- The crank turns this nut on a winch's brake bolt. Raising takes 37 Nm and must press a 50.8 mm friction disc with 3.8 kN.
- Distances run from the disc's face toward the crank.
- Bolt: 1 in Acme, 6 per inch, two starts, right-handed, threaded from 8 to 28 mm. Its 31.75 mm journal ends at 1 mm. As discs wear, the nut must close 4.5 mm further.
- Shaft: 15.8 mm, ending at 61 mm and needing support there. A groove, 11.2 mm across, from 31.2 to 42.6 mm, is for stopping the unloaded nut after 45° of backing off.
- Brake housing: its 44.45 mm bush, from 8.9 to 31.1 mm, rides on the nut and must follow it.
- Crank block: 28.8 mm hexagonal hole, a corner toward the crank arm, from 51.1 to 72.1 mm. The 6.35 mm crank arm crosses it at 57.1 mm, its edge 14.4 mm from the axis, and must keep the block on.
- Thread grease must not reach the discs.
- Outdoors; 3,000 a year.

Nearly everything here is round about one axis, and the pressure face must run true to the thread. I turn the nut from C45 bar, mill the hexagon, then zinc-plate the whole against rust.

From the disc outward:

- **Recess:** 7.5 mm deep. It swallows the journal's end, gives the 4.5 mm of wear travel and, with the journal in its mouth, holds grease back from the discs. A journal that ends at 1 mm is too short for that: 45° backs the nut off 1.06 mm, and the mouth opens beside the disc. So I ask the brake bolt's designer to lengthen the journal to end at 3 mm, which leaves a 5 mm relief before the bolt's thread. Then 1.9 mm of journal stays inside when the brake is released. The 0.3 mm gap round the journal is no seal, so grease the thread thinly.
- **Thread:** 18 mm long, 17.5 mm of it engaged with new discs, the first 2 mm on its lead-in. A 7 mm relief behind it gives the tool its run-out and the bolt's end room.
- **Hub:** 44.3 mm across. A 49 mm collar and a circlip groove hold the housing's bush between them.
- **Stop:** a 6.35 mm cross hole, 9.1 mm off the axis, puts a pin in the shaft's groove.
- **Hexagon:** 28.6 mm across flats. A round shoulder stops the block. A groove 28 mm across cuts the corners, which reach 16.2 mm from the axis, so the arm's edge sits 1.8 mm behind them.
- **End bore:** 19 mm, for a bush on the shaft.

The model, in CadQuery:

```python
"""Drive nut."""

from math import cos, pi, radians, tan
import cadquery as cq

IN = 25.4
RUN, END_PLAY = 0.06, 0.3  # running play, float along a shaft
WALL = 5
SPACER_L, GUARD_T = 82.2, 1
INNER_X = (SPACER_L + GUARD_T) / 2
OUTER_X = INNER_X + WALL
BUSH_FLANGE_T = IN / 8
SHAFT_FLOAT = 0.4  # of the shaft in the winch's frame, each way
SHOULDER_X = OUTER_X + BUSH_FLANGE_T + SHAFT_FLOAT
DISC_D = 2 * IN
DISC_T = 2
BRAKE_FLANGE_T = 12
JOURNAL_D = 5 / 4 * IN
RATCHET_T = 9.7
DISC_X = SHOULDER_X + BRAKE_FLANGE_T
RATCHET_X = DISC_X + DISC_T
NUT_X = RATCHET_X + RATCHET_T + DISC_T
WEAR = 2 * DISC_T + 0.5  # nothing but the stack stops the nut: it is free to close past the whole thickness of both discs
ACME_D, ACME_PITCH, ACME_STARTS, ACME_ANGLE, ACME_PLAY = IN, IN / 6, 2, 29, 0.1
ACME_LEAD, ACME_MEAN = ACME_STARTS * ACME_PITCH, ACME_D - ACME_PITCH / 2
NUT_CORE_D = 21.4
NUT_ROOT = 25.6
NUT_RELIEF_D = 26
NUT_BORE = 16.3
ACME_L, ACME_LEAD_IN, RELIEF = 18, 2.5, 7
JOURNAL_END_X = NUT_X + 3  # asked of the brake bolt: the journal stays in the recess when the nut backs off
NUT_RECESS_D, NUT_RECESS = JOURNAL_D + 0.5, JOURNAL_END_X - NUT_X + WEAR  # takes the journal's end, which holds back the thread's grease
NUT_CORE_L = NUT_RECESS + ACME_L + RELIEF
STOP_X = 114.5
STOP_D = IN / 4
STOP_TURN = 30
STOP_GROOVE = 11.2
STOP_OFF = STOP_GROOVE / 2 + END_PLAY + STOP_D / 2
HUB_D, HUB_END_X, HUB_GROOVE, HUB_RING_T = 7 / 4 * IN, 120, 41.9, 1.6  # 1 3/4 in external ring
HEX_AF, HEX_CORNERS, HEX_END_X, HEX_GROOVE = 9 / 8 * IN, 32.4, 150, 28
NUT_FLANGE_T = 6.5
NUT_BUSH_D = 3 / 4 * IN
NUT_SEAT_L = 27
HOUSING_X = 57
BOSS_H = 50
HOUSING_BUSH_L = 7 / 8 * IN
HUB_RING_GAP = 0.8
HUB_RING_X = HOUSING_X + BOSS_H + HUB_RING_GAP
THRUST_D, THRUST_X = 49, HOUSING_X + BOSS_H - HOUSING_BUSH_L - END_PLAY  # a collar on the nut; the housing's bush lies between it and the circlip
BLOCK_X = 127
ARM_X = 133
ARM_T = IN / 4
ARM_FLOAT = 0.5  # to each side in the groove of the hexagon, with the block pushed home


def turned(*points):
    """A solid of revolution about z through (radius, z) corners."""
    return cq.Workplane("XZ").polyline(points).close().revolve(360, (0, 0, 0), (0, 1, 0))


def acme_width(diameter, root):
    """The width at that diameter of the thread's groove, which narrows toward its root."""
    inward = 1 if root < ACME_MEAN else -1
    return ACME_PITCH / 2 + ACME_PLAY + inward * (diameter - ACME_MEAN) * tan(radians(ACME_ANGLE / 2))


def acme_thread(blank, root, crest):
    """The blank less the grooves of both starts; one of them crosses +x at z = 0."""
    mouth = crest + (0.4 if crest > root else -0.4)
    helix = cq.Workplane(obj=cq.Wire.makeHelix(ACME_LEAD, ACME_LEAD, ACME_MEAN / 2))
    turn = (
        cq.Workplane("XZ")
        .polyline([(d / 2, side * acme_width(d, root) / 2) for d, side in ((root, -1), (mouth, -1), (mouth, 1), (root, 1))])
        .close()
        .sweep(helix, isFrenet=True)
    )
    thread = blank
    for k in range(-ACME_STARTS, round(ACME_L / ACME_PITCH) + 1):
        thread = thread.cut(turn.translate((0, 0, k * ACME_PITCH)))
    return thread


def nut_profile():
    """Pressure flange, collar, hub, and the round that the hexagon is cut from; what stays of it stops the crank block."""
    flange, hub, corners, hub_end, end = DISC_D / 2, HUB_D / 2 - RUN, HEX_CORNERS / 2, HUB_END_X - NUT_X, HEX_END_X - NUT_X
    return [(flange, 0), (flange, NUT_FLANGE_T), (THRUST_D / 2, NUT_FLANGE_T), (THRUST_D / 2, THRUST_X - NUT_X), (hub, THRUST_X - NUT_X),
            (hub, hub_end - 1.5), (hub - 1.5, hub_end), (corners, hub_end), (corners, end - 1), (corners - 1.8, end)]


NUT_GROOVES = ((HUB_GROOVE, HUB_RING_X - NUT_X, HUB_RING_T + 0.15), (HEX_GROOVE, ARM_X - ARM_FLOAT - NUT_X, ARM_T + 2 * ARM_FLOAT))

end, core, relief, recess = HEX_END_X - NUT_X, NUT_CORE_D / 2, NUT_RELIEF_D / 2, NUT_RECESS_D / 2
blank = turned((core + ACME_LEAD_IN, 0), (recess, 0), (recess, ACME_L), (core, ACME_L), (core, ACME_LEAD_IN))
nut = turned(*nut_profile(), (NUT_BUSH_D / 2, end), (NUT_BUSH_D / 2, end - NUT_SEAT_L), (NUT_BORE / 2, end - NUT_SEAT_L - 0.5), (NUT_BORE / 2, NUT_CORE_L),
             (relief, NUT_CORE_L), (relief, NUT_CORE_L - RELIEF), (recess, NUT_CORE_L - RELIEF), (recess, 0))
nut = nut.cut(
    cq.Workplane("XY", origin=(0, 0, BLOCK_X - NUT_X))
    .circle(HUB_D / 2)
    .polygon(6, HEX_AF / cos(pi / 6))
    .extrude(HEX_END_X - BLOCK_X)
)
for diameter, z, width in NUT_GROOVES:
    nut = nut.cut(cq.Workplane("XY", origin=(0, 0, z)).circle(DISC_D / 2).circle(diameter / 2).extrude(width))
nut = nut.cut(
    cq.Workplane("XZ", origin=(STOP_OFF, 0, STOP_X - NUT_X))
    .circle(STOP_D / 2)
    .extrude(DISC_D, both=True)
    .rotate((0, 0, 0), (0, 0, 1), STOP_TURN)
)
nut = nut.union(acme_thread(blank, NUT_ROOT, NUT_CORE_D).translate((0, 0, NUT_RECESS)))

result = nut
```
